A smooth shell is wanted over the stern of an underwater vehicle, and the same piece must serve above and below the middle plane (z 0), so 24 a year. With x from the centre line and y forward from the stern tips, it lies on two ribs at x ±175, whose edges at z 196 have M6 threads at y 495 and 670, and it meets the hull covers (below, the belly panel) at y 705 and the side plates at x ±650. Over the upper shell a wing spans the side plates from y 35 to 376, held by four M8 screws; its underside is level at z 164 as far as y 255, and rises at 21° from there. An upright tunnel of 260 mm bore opens at y 555. Thrusters in 312 mm ducts start at x ±453, y 51, their axes turned 28° outward going forward. From each, a mount 56 x 60 mm, an arm 25 x 14 mm and a cable grommet 32 x 56 mm cross the middle plane 70, 142 and 289 mm along the axis. A tether eye's two 12 mm legs, 30 mm apart, leave at the tail, and the tether goes in beside one of them to its socket. The shell carries only the wash, and must come off without unplugging anything.

Two dozen large, thin, curved shells a year suit vacuum forming over one tool. ASA stands sun and sea, and the wall is 4 mm. Forming asks for 3° of draft and rounded rims, so the outer edges have 10 mm radii, and 7 mm round the tail's scoop and the notches beside the ducts.

From the tail a wedge rises at 30.5° and blends into the flat top with a 400 mm radius, to feed the stern with smooth flow. Flatter shoulders, at 18°, spread forward to the side plates and leave the thrusters' pods free. A round scoop in the tail leaves the tether eye free.

Mounts, arms, grommets and tether pass the wall through gaps in the rim, each about half as high as what it lets through. Two like shells therefore close round them, each held by four M6 screws, and no plug has to be pulled to take one off. The wing lies only 22 mm above the upper one, which must rise 28 mm to clear the grommets, so the wing is unscrewed and lifted out first. The rim stops 0.5 mm short of the plane, which leaves a 1 mm seam.

CAD program (CadQuery, mm):

```python
"""Stern fairing. Upper and lower half are alike."""

import math
import cadquery as cq

WIDTH = 1350
HEIGHT = 450
PLATE = 25
PANEL = 6
INSIDE = WIDTH / 2 - PLATE
FRAME_Z = 196
DECK_Z = FRAME_Z + PANEL
SEAM = 0.5
SIDES = (-1, 1)
COVER_Y = (705, 2680)
FAIRING_WALL, FAIRING_DRAFT, FAIRING_EDGE, FAIRING_CREASE = 4, 3, 10, 3
TAIL_Y, TAIL_LIP, TAIL_SLOPE, TAIL_BLEND = 55, 14, 30.5, 400
FAIRING_PLAN = [(256, TAIL_Y), (322, 165), (338, 270), (410, 640)]
SHOULDER_PLAN, SHOULDER_SLOPE, SHOULDER_KNEE = [(300, 262), (420, 290), (INSIDE - 1, 585)], 18, 560
NOTCH_PLAN, NOTCH_Z = [(286, 186), (400, 110), (420, 235), (338, 262)], 82
SCOOP_Y, SCOOP_R, GAP_CORNER = 66, 29, 6
RIB_X = 175
TETHER_SPAN = 30
TETHER_COLLAR = (12, 26)
TETHER_WAY = 16  # the fairing's gaps for the eye's legs run on outwards, so that the tether passes to its socket
ENTRY = (32, 56)
ENTRY_R = 128
STERN_X, STERN_Y, TOE = 453, 51, 28
SADDLE_Z = (42, 98)
SADDLE_FLANGE = 60
RING_Z = 142
RING_W = 25
ARM_T = 14
ARM_ENTRY = 195
TUNNEL_D = 280
TUNNEL_WALL = 10
TUNNEL_BORE = TUNNEL_D - 2 * TUNNEL_WALL
STERN_TUNNEL_Y = 555
DUCT_R = 156
PLUG_Z = 289
CLEARANCE = {3: 3.4, 4: 4.5, 5: 5.5, 6: 6.6, 8: 9, 10: 11, 16: 17.5}


def sin(degrees):
    return math.sin(math.radians(degrees))


def cos(degrees):
    return math.cos(math.radians(degrees))


def tan(degrees):
    return math.tan(math.radians(degrees))


FAIRING_SCREWS = [(s * RIB_X, y) for s in SIDES for y in (495, 670)]


def outlined(plane, *corners):
    """A pending wire from corners; a third number rounds that corner."""
    wire = cq.Wire.makePolygon([plane.toWorldCoords(c[:2]) for c in corners], close=True)
    for u, v, r in [c for c in corners if len(c) == 3]:
        corner = plane.toWorldCoords((u, v))
        nearest = min(wire.Vertices(), key=lambda w: (w.Center() - corner).Length)
        wire = wire.fillet2D(r, [nearest])
    return cq.Workplane(plane).newObject([wire]).toPending()


def mirrored(half):
    """The corners of an outline that is alike on both sides."""
    return [*half, *[(-u, *rest) for u, *rest in reversed(half)]]


def creases(body, *parts):
    """The edges of a body along which its parts meet, which are on none of the parts' own edges."""
    own = cq.Compound.makeCompound([e for p in parts for e in p.edges().vals()])
    return [e for e in body.edges().vals() if cq.Vertex.makeVertex(*e.positionAt(0.5).toTuple()).distance(own) > 1e-3]


TAIL_KNEE = TAIL_Y + (FRAME_Z + FAIRING_WALL - TAIL_LIP) / tan(TAIL_SLOPE)
FAIRING_UNDER, FAIRING_PAST = 30, COVER_Y[0] + 80


def wedge(plan, slope, knee_y):
    """A drafted block, one wall inside a plan, with a slope that blends into its flat top and a rounded rim."""
    top, inset = FRAME_Z, FAIRING_WALL
    knee = knee_y + inset * tan(slope / 2)
    corners = mirrored([*[(x, y, 26) for x, y in plan], (plan[-1][0], FAIRING_PAST + 40)])
    side = [(knee - (top + FAIRING_UNDER) / tan(slope), -FAIRING_UNDER), (knee, top, TAIL_BLEND - inset), (FAIRING_PAST, top), (FAIRING_PAST, -FAIRING_UNDER)]
    form = (
        outlined(cq.Plane.XY(origin=(0, 0, -FAIRING_UNDER)), *corners)
        .offset2D(FAIRING_UNDER * tan(FAIRING_DRAFT) - inset, "intersection")
        .extrude(FAIRING_UNDER + DECK_Z + 10, taper=FAIRING_DRAFT)
        .intersect(outlined(cq.Plane.YZ(origin=(-WIDTH, 0, 0)), *side).extrude(2 * WIDTH))
    )
    crown = [f for f in form.faces().vals() if f.normalAt().z > 0.5]
    edges = [e for f in crown for e in f.Edges()]
    rim = [e for e in edges if sum(e.isSame(other) for other in edges) == 1 and e.Center().y < FAIRING_PAST - 1]
    return form.newObject(rim).fillet(FAIRING_EDGE - inset).clean()


def fairing_form():
    """The room inside the stern fairing; it runs on below the seam and past the fore edge."""
    under, inset = FAIRING_UNDER, FAIRING_WALL
    notches = (
        outlined(cq.Plane.XY(origin=(0, 0, NOTCH_Z - inset)), *[(x, y, 20) for x, y in NOTCH_PLAN])
        .offset2D(inset)
        .extrude(FRAME_Z - NOTCH_Z, taper=-FAIRING_DRAFT)
        .faces("<Z")
        .edges()
        .fillet(FAIRING_EDGE + inset)
        .clean()
        .mirror("YZ", union=True)
    )
    tail = wedge(FAIRING_PLAN, TAIL_SLOPE, TAIL_KNEE)
    form = tail.cut(notches)
    form = form.newObject(creases(form, tail, notches)).fillet(FAIRING_CREASE).clean()

    scoop_width = 2 * (SCOOP_R + inset - under * tan(FAIRING_DRAFT))
    scoop = (
        cq.Workplane("XY", origin=(0, SCOOP_Y - SCOOP_R, -under))
        .slot2D(2 * SCOOP_R + scoop_width, scoop_width, 90)
        .extrude(under + NOTCH_Z, taper=-FAIRING_DRAFT)
    )
    scooped = form.cut(scoop)
    edges = [e for e in creases(scooped, form, scoop) if e.positionAt(0.5).z > 1 - under]
    scooped = scooped.newObject(edges).fillet(FAIRING_CREASE).clean()

    shoulder = wedge(SHOULDER_PLAN, SHOULDER_SLOPE, SHOULDER_KNEE)
    whole = scooped.union(shoulder)
    edges = [
        e
        for e in creases(whole, scooped, shoulder)
        if 1 - under < e.positionAt(0.5).z < FRAME_Z - 0.1 and e.positionAt(0.5).y < COVER_Y[0]
    ]
    return whole.newObject(edges).fillet(FAIRING_EDGE + inset).clean()


def fairing_gaps():
    """Gaps in the fairing's rim: x, y and turn, length through the wall, width and height."""
    saddle = (DUCT_R + 20, sum(SADDLE_Z) / 2, 60, SADDLE_Z[1] - SADDLE_Z[0] + 6, SADDLE_FLANGE / 2 + 3)
    lead = (ENTRY_R, PLUG_Z, 70, ENTRY[0], ENTRY[1] / 2)
    arm = (ARM_ENTRY, RING_Z, 80, RING_W + 4, ARM_T / 2 + 2)
    stern = [
        (s * (STERN_X - across * cos(TOE) + out * sin(TOE)), STERN_Y + across * sin(TOE) + out * cos(TOE), -s * TOE, *size)
        for across, out, *size in (saddle, lead, arm)
        for s in SIDES
    ]
    tether = [(s * (TETHER_SPAN + TETHER_WAY) / 2, SCOOP_Y + SCOOP_R, 90, 40, TETHER_COLLAR[0] + 2 + TETHER_WAY, TETHER_COLLAR[0] / 2 + 1) for s in SIDES]
    return stern + tether


fairing = (
    fairing_form()
    .solids()
    .shell(FAIRING_WALL)
    .intersect(
        cq.Workplane("XY", origin=(-WIDTH, 0, SEAM)).box(2 * WIDTH, COVER_Y[0] - SEAM, HEIGHT - SEAM, centered=False)
    )
    .cut(cq.Workplane("XY", origin=(0, STERN_TUNNEL_Y, DECK_Z)).circle(TUNNEL_BORE / 2).extrude(-30))
)
for x, y, turn, length, width, height in fairing_gaps():
    gap = (
        cq.Workplane("XY")
        .box(length, width, height, centered=(True, True, False))
        .edges("|Z")
        .fillet(GAP_CORNER)
        .rotate((0, 0, 0), (0, 0, 1), turn)
        .translate((x, y, 0))
    )
    fairing = fairing.cut(gap)
fairing = fairing.cut(
    cq.Workplane("XY", origin=(0, 0, FRAME_Z)).pushPoints(FAIRING_SCREWS).circle(CLEARANCE[6] / 2).extrude(FAIRING_WALL)
)

result = fairing
```
